Under the lift of a palletizing machine, two of these members stiffen the welded base, which makes 400 a year. Each spans the 610 mm between the inner faces of two long rails, 50 mm high, and is welded to them and to the 10 mm deck on top. The lift's screws enter the deck 125 mm to either side of the member's middle. Reckon that one member alone takes 2.1 kN of weight and an 800 N m sideways tilting moment through them. Two sensor cables, 4 mm thick each, must cross one of the two members 100 mm from its middle, in a rubber grommet made for a 14 mm hole.

This is a short beam in bending. S235 box section, 50 × 50 × 4 mm, matches the rails' height, so the deck lies flat on all of them.

The tilting moment gives 800 / 0.61 = 1.31 kN at each end, and 1.31 × 180 = 236 N m at the screws. Half the weight adds 1.05 × 180 = 189 N m. With a section modulus of about 9.5 cm³ that makes 45 MPa, against a yield of 235.

The ends are sawn square to 610 mm, to butt against the rails. A 14 mm hole goes through each upright wall, 100 mm from the middle. It sits at mid-height, where bending stress is lowest, and the two holes line up so the cables pass straight through. The same piece serves both positions.

The model, in build123d:

```python
"""Cross member."""

from dataclasses import dataclass
from build123d import *

BASE_WIDTH = 710
FRAME_TUBE, FRAME_WALL = 50, 4
CROSS_PORT = 14
DECK_GLAND = (480, 100)
PITCH = {3: 0.5, 4: 0.7, 5: 0.8, 6: 1, 8: 1.25, 10: 1.5, 12: 1.75}
DRILL_POINT = 0.3  # height of a 118 degree point, by the diameter


def frame(origin, z, x):
    return Location(Plane(origin, x_dir=x, z_dir=z))


@dataclass(frozen=True)
class Holes:
    """Like holes. Each place lies on the face, with z pointing out of it."""
    places: list
    d: float
    depth: float
    tap: bool = False
    blind: bool = False
    ream: bool = False
    pitch: float = 0  # of a fine thread
    sink: float = 0  # diameter of a countersink
    bore: tuple = ()  # diameter and depth of a counterbore

    lead = property(lambda h: h.pitch or PITCH[h.d])
    core = property(lambda h: round(h.d - h.lead + 0.001, 1) if h.tap else h.d)
    drill_depth = property(lambda h: h.depth + (3 * h.lead if h.tap and h.blind else 0))

    def outline(self):
        r = self.d / 2
        if self.sink:
            points = [(0, 1), (self.sink / 2 + 1, 1), (r, r - self.sink / 2)]
        elif self.bore:
            points = [(0, 0), (self.bore[0] / 2, 0), (self.bore[0] / 2, -self.bore[1]), (r, -self.bore[1])]
        else:
            points = [(0, 0), (r, 0)]
        points.append((r, -self.depth))
        if self.blind and self.tap:
            points += [(self.core / 2, -self.depth), (self.core / 2, -self.drill_depth)]
        return points + [(0, -self.drill_depth - self.blind * DRILL_POINT * self.core)]


def bevelled(outline):
    """An outline with its chamfers: a third number at a corner is the chamfer there."""
    points = []
    for k, corner in enumerate(outline):
        here = Vector(corner[:2])
        for other in (outline[k - 1], outline[(k + 1) % len(outline)]) if len(corner) > 2 else ():
            spot = here + (Vector(other[:2]) - here).normalized() * corner[2]
            points.append((spot.X, spot.Y))
        if len(corner) == 2:
            points.append(corner)
    return points


def spun(outline):
    """The solid of an (r, z) outline about the z axis."""
    return Solid.revolve(Face(Wire.make_polygon([(r, 0, z) for r, z in bevelled(outline)])), 360, Axis.Z)


def drilled(*groups):
    """Cuts holes in the part that is being built."""
    for holes in groups:
        add([spun(holes.outline()).moved(place) for place in holes.places], mode=Mode.SUBTRACT)


def box_tube(width, height, wall, length):
    """A hollow section about the z axis, from z = 0."""
    with BuildSketch() as section:
        RectangleRounded(width, height, 2 * wall)
        RectangleRounded(width - 2 * wall, height - 2 * wall, wall, mode=Mode.SUBTRACT)
    extrude(section.sketch, length)


CROSS_LENGTH = BASE_WIDTH - 2 * FRAME_TUBE
CROSS_HOLES = [Holes([frame((side * FRAME_TUBE / 2, 0, CROSS_LENGTH / 2 + DECK_GLAND[1]), (side, 0, 0), (0, 0, 1)) for side in (-1, 1)], CROSS_PORT, FRAME_WALL)]

with BuildPart() as member:
    box_tube(FRAME_TUBE, FRAME_TUBE, FRAME_WALL, CROSS_LENGTH)
    drilled(*CROSS_HOLES)

result = member.part
```
